Two toothed discs in a brace hinge are set separately, and turning one must not drag the other. A separator is needed under each disc. Measure from the pivot axis, with 0° along the latch channel.

- Each level is 3.2 mm high. It also holds a 2.5 mm disc, which needs 0.2 mm free. The block that holds the channel is bored 54 mm around the axis.
- The separator sits on a 14.05 mm bush and must not turn.
- The disc's tooth roots lie on a 47.2 mm circle.
- A 9 mm pin at radius 15.5 mm sweeps from 110° to 240°.
- The channel is 10.2 mm wide and ends at 43.7 mm, with 2.1 mm corners. A 2.7 mm slot continues to 50.3 mm. Sliding bolts and 2.3 mm springs lie above and below the upper separator there, and must stay apart.
- A 4.4 mm peg passes through the upper separator at 33 mm and moves 3 mm outward.
- Greased, unsealed hinge.
- 2,000 a year.

What is left of the 3.2 mm level is 0.5 mm, so the shim is cut by laser from 0.5 mm acetal film, which slides well on metal. A 50 mm disc supports the toothed disc out past its roots. The 14.3 mm bore is loose on the bush.

A 10 mm tongue reaches 43.5 mm into the channel and stops the shim from turning. It also separates the bolts. A narrower 2.3 mm strip continues to 50.1 mm and keeps the springs apart.

Nothing that moves may push on so thin a piece. The curved slot is 10.2 mm wide, which leaves 0.6 mm on each side of the pin, and it runs at least 1° past both ends of the sweep. The peg's slot is 4.8 mm wide and leaves 0.4 mm beyond each end of its stroke.

The shim also fits upside down. A curved slot that ran only 1° past each end of the sweep would then lie from 119° to 251°, and the pin would run 1.8 mm into the film at the 110° end of its sweep. The slot therefore runs from 109° to 251°, alike on both sides of the channel's line, so that either face can lie up.

The part in FreeCAD (millimetres):

```python
"""Disc shim."""

import math

import FreeCAD as App
import Part
from FreeCAD import Vector

MOST_EXTENSION, MOST_FLEXION = -10, 120
LAST_EXTENSION_STOP, FIRST_FLEXION_STOP = 100, 0
PLAY = 0.2  # between moulded or cut faces that slide
WASHER_T = 0.5
SHIM_D = 50
SHIM_BORE = 14.3
STOP_PIN_D = 9
STOP_PIN_R = 15.5
SLOT_PLAY = 0.3
SLOT_SPARE = 1  # degrees, at least, past each end of the pin's sweep
SWING = MOST_FLEXION - MOST_EXTENSION
EXTENSION_TRAVEL, FLEXION_TRAVEL = LAST_EXTENSION_STOP - MOST_EXTENSION, MOST_FLEXION - FIRST_FLEXION_STOP
SLOT_MIDDLE = 180 + (EXTENSION_TRAVEL - FLEXION_TRAVEL) / 2  # the middle of the pin's sweep
SLOT_REACH = SWING / 2 + abs(SLOT_MIDDLE - 180) + SLOT_SPARE  # to both sides of 180 degrees, so that either face can lie up
LATCH_TRAVEL, BOLT_TRAVEL = 3, 3.2
BOLT_W = 10
BOLT_END = 40.5
BOLT_CORNER = 2.3
CHANNEL_END = BOLT_END + BOLT_TRAVEL
BOLT_SPRING_D = 2.3
BOLT_SEAT = 50.3
PEG_D = 4.4
PEG_X = 33
PEG_SLOT = 4.8


def rectangle(x0, x1, y0, y1, r):
    box = Part.makeBox(x1 - x0, y1 - y0, WASHER_T, Vector(x0, y0, 0))
    return box.makeFillet(r, [e for e in box.Edges if e.BoundBox.ZLength > WASHER_T / 2])


def extruded(curves):
    wire = Part.Wire([c.toShape() for c in curves])
    return Part.Face(wire).extrude(Vector(0, 0, WASHER_T))


def peg_slot(behind, ahead):
    """Lets the slider's peg go so far toward the pivot, and so far away from it."""
    r = PEG_SLOT / 2
    x0 = PEG_X - PEG_D / 2 - behind + r
    x1 = PEG_X + PEG_D / 2 + ahead - r
    return extruded([
        Part.LineSegment(Vector(x0, -r, 0), Vector(x1, -r, 0)),
        Part.Arc(Vector(x1, -r, 0), Vector(x1 + r, 0, 0), Vector(x1, r, 0)),
        Part.LineSegment(Vector(x1, r, 0), Vector(x0, r, 0)),
        Part.Arc(Vector(x0, r, 0), Vector(x0 - r, 0, 0), Vector(x0, -r, 0)),
    ])


def polar(radius, angle):
    a = math.radians(angle)
    return Vector(radius * math.cos(a), radius * math.sin(a), 0)


def pin_slot(play, start, end):
    """The stop pin's way between two angles."""
    r = STOP_PIN_D / 2 + play
    inner, outer = STOP_PIN_R - r, STOP_PIN_R + r
    middle = (start + end) / 2
    return extruded([
        Part.Arc(polar(outer, start), polar(outer, middle), polar(outer, end)),
        Part.Arc(polar(outer, end), polar(STOP_PIN_R, end) + polar(r, end + 90), polar(inner, end)),
        Part.Arc(polar(inner, end), polar(inner, middle), polar(inner, start)),
        Part.Arc(polar(inner, start), polar(STOP_PIN_R, start) + polar(r, start - 90), polar(outer, start)),
    ])


shim = Part.makeCylinder(SHIM_D / 2, WASHER_T).multiFuse([
    rectangle(0, CHANNEL_END - PLAY, -BOLT_W / 2, BOLT_W / 2, BOLT_CORNER),
    rectangle(BOLT_END, BOLT_SEAT - PLAY, -BOLT_SPRING_D / 2, BOLT_SPRING_D / 2, 0.5),
]).removeSplitter()
shim = shim.cut(pin_slot(2 * SLOT_PLAY, 180 - SLOT_REACH, 180 + SLOT_REACH))
shim = shim.cut(peg_slot(2 * PLAY, LATCH_TRAVEL + 2 * PLAY))
shim = shim.cut(Part.makeCylinder(SHIM_BORE / 2, WASHER_T))

result = shim.removeSplitter()
Part.show(result)
```
